One half of a continuous hinge carries a cupboard door of about 2.5 kg, 411 wide, 630 high and 15 thick. It turns on a 3 mm pin whose axis is 2.9 mm from the door's left edge and 10 mm in front of its face. The other half, fixed to the cabinet, has 13 knuckles 25 long at a pitch of 50, and the door's weight rests on them. Twelve countersunk wood screws, 2.5 mm with 5 mm heads, enter the door's edge 17.5 behind the axis, 50 apart and centred on its height. With the door shut, 5.7 mm is left between the door's edge and the cabinet for both halves and the screw heads. It works in bathroom damp; 10,000 a year.

The gaps in the other half are 25 long, so this one gets 12 knuckles of 24.2, which leaves 0.8 mm of end play. The weight is then shared by many knuckle ends. The door's moment, 25 N x 206 mm, is only about 9 N of pull on screws 550 apart.

I use 304 stainless strip, 1.21 thick, because plated steel would rust where the knuckles rub. A progressive die pierces, notches, curls and cuts it off. The bore is 3.3, so the inside radius of the curl is 1.65, more than one thickness, and the strip bends without cracking. The curl stops at 295 degrees, where the strip runs on.

The strip ends 24.5 behind the axis, half a millimetre short of the door's back. The holes are 3.2 with shallow 90 degree countersinks, so the heads stay out of the narrow gap.

CAD program (CadQuery, mm):

```python
"""Door leaf about the pin's axis, Z, with its strip running back along +Y.

Drawn upside down: turned 180 degrees about Y, it lies on the door's left edge.
"""

import math

import cadquery as cq

BOARD = 15
LEAF_T, LEAF_W, NOTCH, CURL = 1.21, 24.5, 3.5, 295
KNUCKLES, KNUCKLE_PITCH, KNUCKLE_L, KNUCKLE_PLAY = 13, 50, 25, 0.8
KNUCKLE_BORE = 3.3
HINGE_L = (KNUCKLES - 1) * KNUCKLE_PITCH + KNUCKLE_L
DOOR_KNUCKLE_L = KNUCKLE_PITCH - KNUCKLE_L - KNUCKLE_PLAY
HINGE_PROUD, HINGE_SCREWS = 10, 12  # the pin stands out far enough for the door to fold right back
KNUCKLE_R = KNUCKLE_BORE / 2 + LEAF_T
SCREW_LINE = HINGE_PROUD + BOARD / 2
SCREW_STEPS = [(k - (HINGE_SCREWS - 1) / 2) * KNUCKLE_PITCH for k in range(HINGE_SCREWS)]
SCREW_HEAD = 5
LEAF_HOLE = 3.2


def polar(radius, angle):
    """The point at an angle in degrees from +X."""
    return radius * math.cos(math.radians(angle)), radius * math.sin(math.radians(angle))


knuckles = KNUCKLES - 1
length = DOOR_KNUCKLE_L

inner, outer = KNUCKLE_BORE / 2, KNUCKLE_R
leaf = (
    cq.Workplane("XY")
    .box(LEAF_T, LEAF_W - NOTCH, HINGE_L, centered=(False, False, True))
    .translate((-outer, NOTCH, 0))
)

knuckle = (
    cq.Workplane("XY")
    .moveTo(-outer, NOTCH)
    .lineTo(-outer, 0)
    .threePointArc(polar(outer, 180 + CURL / 2), polar(outer, 180 + CURL))
    .lineTo(*polar(inner, 180 + CURL))
    .threePointArc(polar(inner, 180 + CURL / 2), (-inner, 0))
    .lineTo(-inner, NOTCH)
    .close()
    .extrude(length / 2, both=True)
)
for k in range(knuckles):
    leaf = leaf.union(knuckle.translate((0, 0, (k - (knuckles - 1) / 2) * KNUCKLE_PITCH)))

leaf = (
    leaf.copyWorkplane(cq.Workplane("YZ", origin=(-inner, 0, 0)))
    .pushPoints([(SCREW_LINE, step) for step in SCREW_STEPS])
    .cskHole(LEAF_HOLE, SCREW_HEAD, 90)
)

result = leaf
```
